- Each coil limb of this transformer is made of four legs of wound amorphous ribbon, two side by side in two rows. The part fills the gap between the side-by-side legs and spreads them against the packers in the coil's former.
- Gap: the former's bore is 242 mm. Two packers of 8 mm and two legs of 108 mm leave 10 mm, which varies with the ribbon's build.
- Faces: both rows together are 290 mm deep. The legs are straight over 578 mm; beyond that the loops curve away at 114 mm radius.
- It goes in from above, after the loops are laced through the coil.
- In a short circuit the winding presses both long sides inward with 0.7 MPa over 300 x 436 mm, about 92 kN.
- Steady pressure raises the iron's loss, so a hand's push must seat it.
- It must not connect the loops electrically; each has its own earth tab.
- 450 a year.

In a fault the two long sides of the winding push toward each other through the limb. Without a solid filler the legs could move into the 10 mm gap, and the former would lose its backing.

A flat glass-epoxy plate closes the gap and keeps the loops electrically apart. Its nominal thickness is 10 mm, but each is picked to go in with a hand's push. That takes up the ribbon's spread without loading the iron in normal service.

The width of 290 mm backs both rows at once. The length of 560 mm ends 9 mm inside the legs' straight run at top and bottom, so the plate bears on flat faces only. The loops' round corners form a funnel above it, so its ends can stay square.

The fault gives 92,000/(290 x 436) = 0.73 MPa, little for this laminate. Sawing strip to length is enough for 450 a year.

The part in CadQuery (millimetres):

```python
"""Loop separator. Picked for a hand's push, and slid down between two laced loops, whose round corners lead it in: it spreads their legs onto the limb packers.
Drawn lying flat: x runs across both rows of legs, and y points up once it is in the limb."""

import cadquery as cq

RIBBON = 142
EDGE_COAT = 1
LOOP_GAP = 10
ROW_GAP = 2
LOOP_W = RIBBON + 2 * EDGE_COAT  # as finished
IRON_Y = LOOP_W + ROW_GAP / 2
STRIP_L = 560
length = 2 * IRON_Y
width = STRIP_L
thick = LOOP_GAP

result = cq.Workplane("XY").rect(length, width).extrude(thick)
```
